- Job: give two M5 screws a lasting thread behind thin painted sheet, for the hinges and lock strike of a lab cabinet.
- Datum: midpoint between the screws, on the hidden face of the sheet. The screws stand 20 mm either side of it.
- The screws reach 5.7 to 7 mm past that face.
- Load: up to 120 N pull along each screw and 70 N across it. Hinges may be moved to the other side on site, so threads are reused.
- The back can't be reached once the cabinet is closed; the piece must stay put with the screws out.
- Room: 11.2 mm to either side of the screw line.
- It is painted together with the steel sheet it backs.
- 18,000 a year.

The sheet alone would give an M5 screw little more than one turn, so the thread needs its own metal. I use a 22 x 54 mm plate of 3 mm DC01 steel, which spot welds to the sheet and takes the same paint. At 11 mm either side of the screw line it keeps within the room.

Two collars, 8 mm across, are drawn 2 mm out of the plate. That makes 5 mm of thread, one screw diameter, without a thicker plate, and even the shortest screw fills it. The collars point away from the sheet, so the welded face stays flat.

At 18,000 a year a die pays: it draws and taps the collars, pierces a 4 mm pilot hole in the middle and blanks the outline with 3 mm corners.

The part in build123d (millimetres):

```python
"""Nut plate."""

from build123d import *

NUT_PLATE, NUT_COLLAR = (22, 54, 3), 2  # behind each leaf of the door hinges
DOOR_HINGE_PITCH = 40
ABOVE = (Align.CENTER, Align.CENTER, Align.MIN)


def pair(centre, pitch):
    return centre - pitch / 2, centre + pitch / 2


def slab(width, length, t, corner=0, at=(0, 0), spots=(), d=0):
    """A flat plate on z = 0, with holes of diameter d."""
    with BuildPart() as plate:
        with BuildSketch():
            with Locations(at):
                RectangleRounded(width, length, corner) if corner else Rectangle(width, length)
            if spots:
                with Locations(*spots):
                    Circle(d / 2, mode=Mode.SUBTRACT)
        extrude(amount=t)
    return plate.part


spots, t = [(0, y) for y in pair(0, DOOR_HINGE_PITCH)], NUT_PLATE[2]
with BuildPart() as plate:
    add(slab(*NUT_PLATE, 3))
    with Locations(*spots):
        Cylinder((5 + t) / 2, t + NUT_COLLAR, align=ABOVE)
        Hole(2.5)
    Hole(2)  # pilot

result = plate.part
```
